Seals a nylon piston in a 25 mm aluminium bore. Along the top, the bore is completed by the foot of a polyurethane band, so the surface has two fine seams.

- Groove: 17 mm root diameter, 6 mm wide.
- Land behind the seal: 24.2 mm in diameter. Land in front: 21 mm, over which the seal is stretched when fitted.
- Four in each drive. The two outer ones hold air at 2 to 7.6 bar, always from the front. The two inner ones hold no air, and only press the band home.
- At the end of a stroke the outer ones also hold the cushion's trapped air. With a 6 bar supply it averages about 9 bar, and its peak is higher.
- Speed up to 2 m/s over a 65 mm stroke, greased once at assembly.
- Low friction matters: the whole drive has only 28 N to spare at 6 bar.
- 0 to 60 °C.
- 4,000 a year.

Pressure comes from one side only, so a U-cup fits: it presses lightly when idle and harder as pressure rises, which helps to keep friction down. It is moulded in polyurethane, which stands the seams and stretches over the 21 mm land.

Free, the outer lip measures 25.9 mm, 0.45 mm a side more than the bore. The inner lip measures 16.5 mm, 0.25 mm a side under the groove's root. Both therefore seal at 2 bar without help from pressure.

Friction is not yet shown to be low enough. The outer lip is about 1.3 mm thick and touches the bore 1.8 mm from the heel. In polyurethane with a modulus of 25 MPa, its squeeze of 0.45 mm presses with roughly 0.5 N per mm, or 40 N round the bore. At a greased friction coefficient of 0.1 to 0.2, four seals take 16 to 32 N before air adds to it, and the whole drive has 28 N. The drag must be measured on first mouldings in a greased drive. If it is too high, thin the outer lip to 0.9 mm from its inner side, which about halves its press.

The solid heel is 2.4 mm thick and 24.7 mm across. It backs the lips and covers the gap beside the 24.2 mm land. The whole seal is 5.5 mm long in the 6 mm groove. If it shifts forward, the inner leg meets the groove's wall, while the outer lip lies outside the 21 mm land and stays free. The roots of the lips are rounded to 0.4 mm.

The model, in build123d:

```python
"""Piston seal. Round, since the band's foot completes the bore and a wear ring behind the seal presses the band home."""

import math
from build123d import *

BORE = 25
LEAD = 0.3  # height of the bevel on the heel's outer edge
EDGE_R = 0.4  # roots of the lips
GROOVE_D = 17
SEAL_W = 5.5
SEAL_HEEL = 2.4


def outline(points, plane=Plane.XY):
    """A closed sketch through the points."""
    with BuildSketch(plane) as sketch:
        with BuildLine():
            Polyline(*points, close=True)
        make_face()
    return sketch.sketch


def piston_seal_profile():
    """A U-cup as moulded, its lips standing into the bore and the groove; z = 0 is its heel."""
    inside, outside = GROOVE_D / 2, BORE / 2
    return [(inside + 0.1, 0), (outside - 0.5, 0), (outside - 0.2, LEAD), (outside - 0.15, SEAL_HEEL), (outside + 0.45, SEAL_W - 1.3),
            (outside + 0.2, SEAL_W - 0.6), (outside - 0.5, SEAL_W - 0.6), (outside - 1.6, SEAL_HEEL),
            (inside + 1.6, SEAL_HEEL), (inside + 1.1, SEAL_W), (inside, SEAL_W), (inside - 0.25, SEAL_W - 0.6), (inside + 0.05, SEAL_HEEL)]


with BuildPart() as seal:
    with BuildSketch(Plane.XZ) as profile:
        add(outline(piston_seal_profile()))
        fillet(profile.vertices().filter_by(lambda v: math.isclose(v.Y, SEAL_HEEL)).sort_by(Axis.X)[1:3], EDGE_R)
    revolve(axis=Axis.Z)

result = seal.part
```
